The front of our robot is a bowed 3 mm ABS sheet with a window, and a flat monitor stands behind it. Design the frame that closes the gap between them.

Datum: middle of the glass, distances forward from it.
- Glass: 360 x 636, active area 336 x 598, middle on the datum.
- Window: 350 wide, from 303 below to 317 above the datum at the sheet's outer face. Its edges are cut square to the sheet, so the top edge lies at 316 on the inner face.
- The sheet's outer face is 6 mm in front of the glass at the window's lower edge, about 28 over much of the upper half, and 5 at the top edge.
- A foam strip against dust fills 1 mm on the glass.

The front is taken off forward for service with this part on it, while the monitor stays. Visitors see it from close by, touch its edge and must reach the outermost pixels with a fingertip. One per robot, 1,000 robots a year.

The gap changes from 5 to 28 mm along a curve, which no bent or cut strip follows neatly. So this is one black ABS moulding, bonded to the front sheet; it meets the glass only through the foam.

- The opening at the glass is 350 x 612, 7 mm outside the active area all round. The foam's designer is asked to lay the strip round it, 5 mm wide, which at the sides ends at the edge of the glass.
- The walls are 2.5 mm, trimmed by the window to 1.7 at the rim where the sheet stands farthest from the glass, and lean outward by 6 degrees. That lets the part draw from the mould and brings a finger closer to the edge pixels. A 15 mm fingertip centres 7.5 / cos 6° - 7.5 x tan 6° = 6.75 mm inside the opening, so it reaches the outermost pixels with 0.25 mm to spare. An opening of 340 x 600, just outside the active area, would stop it about 5 mm short at the sides and 6 mm at top and bottom.
- The rim fills the window with 0.25 mm of play and ends flush with the sheet. For this the front's designer is asked to widen the window from 350 to 360, to lower its bottom edge from 303 to 309 below the datum and to cut its top and bottom edges square to the glass, as the rim's are, with the cutter tilted by 25 and 6 degrees. They then lie 316 above and 309 below the datum on both faces. Cut square to the sheet, they would let the gap open in plain view to about 1.7 mm at the top and 0.6 at the bottom. The rim does not go into the window of 350, so the front must be changed before this part's mould is cut.
- The rim's inner edge has a 0.5 mm radius, because visitors touch it and would feel a sharp one.
- A 2 mm flange reaches 5 mm behind the sheet along both long sides and the bottom for the bond. It is 370 wide, which keeps it 2 mm clear of the torso's side panels. Along the bottom the sheet comes close to the glass, and the flange thins from 1.5 mm at the window to 1 mm at its edge, 314 below the datum. It stops short of the top edge, where foam and sheet leave under 1 mm.
- The walls run into the flange with a 1.2 mm radius.

Two gates on each long side of the flange fill the long, thin frame, and their marks stay hidden behind the sheet.

CAD program (CadQuery, mm):

```python
"""Screen bezel. Its rim fills the window and lies flush with the front."""

import math
import cadquery as cq

WALL = 3  # front sheet
THIN = 2.5  # this part's walls
TAPE = 0.15  # bond line
TORSO_HALF, TORSO_FOOT_Z = 190, 328
FRONT_FOOT_Y, FRONT_FOOT_LEAN = -176, -4.5
FRONT_BENDS = [(60, 4000, 9), (8, 420, 12), (8, 155, 49), (8, 350, 21.5)]
FRONT_LAST_FLAT = 38.5
SCREEN_LEAN, SCREEN_Y, SCREEN_Z = 3.6, -164, 832  # middle of the glass; it is flat and its ends lie just behind the bowed front
WINDOW_W, WINDOW_V = 360, (-309, 316)  # its lower and upper edge, from the middle of the glass; they are cut square to the glass
SHOULDER_FALL_Z = 1247  # upper rear corner of the section behind the front
ROOT_R = 1.2  # inside corners of mouldings
MONITOR_W = 360


def panel(w, h, r):
    """A face with rounded corners."""
    x, y, s = w / 2, h / 2, r * (1 - math.sqrt(0.5))
    corners = [
        [cq.Vector(*p) for p in corner]
        for corner in (
            ((-x, -y + r), (-x + s, -y + s), (-x + r, -y)),
            ((x - r, -y), (x - s, -y + s), (x, -y + r)),
            ((x, y - r), (x - s, y - s), (x - r, y)),
            ((-x + r, y), (-x + s, y - s), (-x, y - r)),
        )
    ]
    lines = [cq.Edge.makeLine(p[2], q[0]) for p, q in zip(corners, corners[1:] + corners[:1])]
    arcs = [cq.Edge.makeThreePointArc(*corner) for corner in corners]
    return cq.Face.makeFromWires(cq.Wire.assembleEdges(lines + arcs))


def front_stations(depth=0.0):
    """(y, z) along the front, or that deep under it, at each end of its flats and halfway round its arcs."""
    y, z, lean, out = FRONT_FOOT_Y, TORSO_FOOT_Z, math.radians(FRONT_FOOT_LEAN), []
    here = lambda: (y + depth * math.cos(lean), z - depth * math.sin(lean))
    out.append(here())
    for flat, radius, angle in FRONT_BENDS + [(FRONT_LAST_FLAT, 0, 0)]:
        y, z = y + flat * math.sin(lean), z + flat * math.cos(lean)
        out.append(here())
        for _ in range(2 if angle else 0):
            turn = math.radians(angle) / 2
            chord = 2 * (radius + WALL) * math.sin(turn / 2)
            y, z = y + chord * math.sin(lean + turn / 2), z + chord * math.cos(lean + turn / 2)
            lean += turn
            out.append(here())
    return out


def behind_front(depth=0.0):
    """All that lies behind the front and under the shoulders."""
    points = front_stations(depth)
    section = cq.Workplane("YZ", origin=(-TORSO_HALF - 20, 0, 0)).moveTo(*points[0])
    for k in range(0, len(points) - 2, 3):
        section = section.lineTo(*points[k + 1]).threePointArc(points[k + 2], points[k + 3])
    return (
        section.lineTo(*points[-1])
        .lineTo(150, SHOULDER_FALL_Z)
        .lineTo(150, 300)
        .close()
        .extrude(2 * (TORSO_HALF + 20))
    )


def leaning(y, z, lean):
    """A plane that faces forward and leans back: X to the robot's left, Y up, Z forward."""
    return cq.Plane((0, y, z), (1, 0, 0), (0, -math.cos(math.radians(lean)), math.sin(math.radians(lean))))


SCREEN = leaning(SCREEN_Y, SCREEN_Z, SCREEN_LEAN)
GASKET_GAP = 1
BEZEL_MOUTH, BEZEL_FLARE, BEZEL_PLAY = (350, 612), 6, 0.25  # a 15 mm fingertip reaches the outermost pixels
BEZEL_EDGE_R = 0.5  # on the rim's inner edge, which visitors touch
BEZEL_REBATE_R = 0.5  # clears the cut edge of the front's window
BEZEL_FLANGE, BEZEL_FLANGE_T, BEZEL_FLANGE_V = (MONITOR_W + 10, 622), 2, -3  # 2 mm clear of the side panels

# holds the whole loop where walls or window meet the back of a plate, but no edge that runs on to the ends of either
MEETING_LOOP = cq.selectors.BoxSelector((-190, -320, -8), (190, 320, 39), boundingbox=True)


def bezel_throat(grown, start, end):
    """The bezel's walls lean out from the glass."""

    def size(w):
        width, height = (s + 2 * (grown + w * math.tan(math.radians(BEZEL_FLARE))) for s in BEZEL_MOUTH)
        return panel(width, height, 1 + grown).moved(cq.Location(cq.Vector(0, 0, w))).outerWire()

    return cq.Solid.makeLoft([size(start), size(end)], True)


def before_screen_front(depth):
    """A plate before the glass whose back lies so deep behind the front."""
    behind = behind_front(depth).val().moved(cq.Location(SCREEN).inverse)
    return cq.Workplane("XY", origin=(0, 0, -9)).rect(400, 650).extrude(54).cut(cq.Workplane(obj=behind))


def bezel_walls(depth, grown=THIN, r=ROOT_R):
    """The bezel's walls, or the room inside them if grown is 0, blended into a plate whose back lies so deep behind the front."""
    body = before_screen_front(depth).union(bezel_throat(grown, -9, 40))
    return body.solids().edges(MEETING_LOOP).fillet(r)


def rim(start, end):
    """The outline that fills the window, drawn out from start to end."""
    low, high = WINDOW_V
    return (
        cq.Workplane("XY", origin=(0, (low + high) / 2, start))
        .rect(WINDOW_W - 2 * BEZEL_PLAY, high - low - 2 * BEZEL_PLAY)
        .extrude(end - start)
    )


rebate = before_screen_front(WALL + TAPE).cut(rim(-9, 40)).edges(MEETING_LOOP).fillet(BEZEL_REBATE_R)

# bonding flange
flange = (
    cq.Workplane("XY", origin=(0, BEZEL_FLANGE_V, GASKET_GAP))
    .rect(*BEZEL_FLANGE)
    .extrude(45 - GASKET_GAP)
    .edges("|Z")
    .fillet(4)
)

result = (
    flange.intersect(bezel_walls(WALL + TAPE + BEZEL_FLANGE_T))
    .cut(rebate)
    .union(rim(GASKET_GAP, 45).intersect(bezel_walls(WALL + TAPE)))
    .cut(bezel_walls(0, 0, BEZEL_EDGE_R))  # all before the front and inside the walls, with the rim's edge rounded
)
```
